- Connects a sliding nut to the crank of a prosthetic finger, and pushes the finger closed.
- Datum: the nut's pin. With the finger open, the crank's pin lies 12 mm ahead of it. Both pins are hardened steel, 2.5 mm. The nut's pin is bonded into the nut, and the link turns on it. The crank's pin is bonded into the link, and turns in the crank's cheeks.
- The link swings about 5 degrees one way and 9 degrees the other as the finger closes.
- Nut: 5.9 mm across, with a fork slot 2.7 mm wide. The link must also stop the nut from turning.
- Crank: two cheeks, 3 mm apart.
- A spring eye, 0.8 mm thick and 4.2 mm across, turns on the crank's pin in the same gap, and must sit in the middle.
- Load: 560 N of push. Greased, hundreds of grips a day.
- 1,000 a year.

Since the link fills the nut's fork, it is a flat bar 2.5 mm thick: 0.2 mm less than the fork, so that it swings freely but keeps the nut from turning. It is 4.6 mm wide with round ends, which stay within the nut's diameter.

The spring eye needs the middle of the crank's pin. A slit 1 mm wide and 4.7 mm deep splits that end into two cheeks of 0.75 mm. They carry the push with 560 / (2 x 0.75 x 2.5) = 149 MPa on the pin. The unslit end sees 90 MPa.

Phosphor bronze takes that pressure and slides well on the nut's steel pin, so the link needs no bush there. The outline is laser-cut from sheet. A laser's edge is too rough for a pin seat, so both 2.55 mm holes are drilled in one jig, which also fixes their 12 mm spacing. The slit is milled last.

CAD program (build123d, mm):

```python
"""Drive link. The rated 32 N on a fingertip puts 560 N on this link and its two pins."""

import math
from build123d import *

SMALL_PIN = 2.5
PIN_PLAY = 0.05
SMALL_SEAT = SMALL_PIN + PIN_PLAY
LINK_THICK, LINK_LENGTH, LINK_EYE, LINK_SLIT = 2.5, 12, 2.3, (1, 4.7)
NUT_BORE = 6
ADD = Mode.ADD
CUT = Mode.SUBTRACT


def polar(radius, angle, about=(0, 0)):
    return about[0] + radius * math.cos(math.radians(angle)), about[1] + radius * math.sin(math.radians(angle))


def heading(a, b):
    return math.degrees(math.atan2(b[1] - a[1], b[0] - a[0]))


def wrapped(circles):
    """The outline round circles (x, y, r), anticlockwise; r = 0 is a corner and r < 0 a hollow."""
    spans = []
    for (x0, y0, r0), (x1, y1, r1) in zip(circles, circles[1:] + circles[:1]):
        out = heading((x0, y0), (x1, y1)) - math.degrees(math.acos((r0 - r1) / math.hypot(x1 - x0, y1 - y0)))
        spans.append((polar(r0, out, (x0, y0)), polar(r1, out, (x1, y1)), out))
    with BuildSketch() as sketch:
        with BuildLine():
            for (x, y, r), before, span in zip(circles, spans[-1:] + spans, spans):
                if r:
                    sweep_angle = (span[2] - before[2]) % 360 - (360 if r < 0 else 0)
                    ThreePointArc(before[1], polar(r, before[2] + sweep_angle / 2, (x, y)), span[0])
                Line(span[0], span[1])
        make_face()
    return sketch.sketch


def cornered(corners):
    """A polygon of (x, y) or (x, y, corner radius)."""
    with BuildSketch() as sketch:
        with BuildLine():
            Polyline(*[c[:2] for c in corners], close=True)
        make_face()
        for x, y, radius in (c for c in corners if len(c) > 2 and c[2]):
            fillet(sketch.vertices().sort_by_distance((x, y, 0))[0], radius)
    return sketch.sketch


def oblong(x0, x1, y0, y1, radius=0):
    return cornered([(x0, y0, radius), (x1, y0, radius), (x1, y1, radius), (x0, y1, radius)])


def stadium(a, b, width):
    return wrapped([(*a, width / 2), (*b, width / 2)])


def disc(centre, diameter):
    with BuildSketch() as sketch:
        with Locations(centre):
            Circle(diameter / 2)
    return sketch.sketch


def prism(sketch, start, end, mode=ADD, plane=Plane.XY):
    """Extrudes the sketch between two coordinates of the axis square to its plane."""
    axis = Vector(*map(abs, plane.z_dir))
    return extrude(Pos(axis * start) * (plane * sketch), amount=end - start, dir=axis, mode=mode)


with BuildPart() as part:
    prism(stadium((0, 0), (LINK_LENGTH, 0), 2 * LINK_EYE), -LINK_THICK / 2, LINK_THICK / 2)
    prism(disc((0, 0), SMALL_SEAT) + disc((LINK_LENGTH, 0), SMALL_SEAT), -LINK_THICK, LINK_THICK, CUT)
    nose, (width, depth) = LINK_LENGTH + LINK_EYE, LINK_SLIT
    prism(oblong(nose - depth, nose + 1, -NUT_BORE, NUT_BORE), -width / 2, width / 2, CUT)  # for the return spring's eye

result = part.part
```
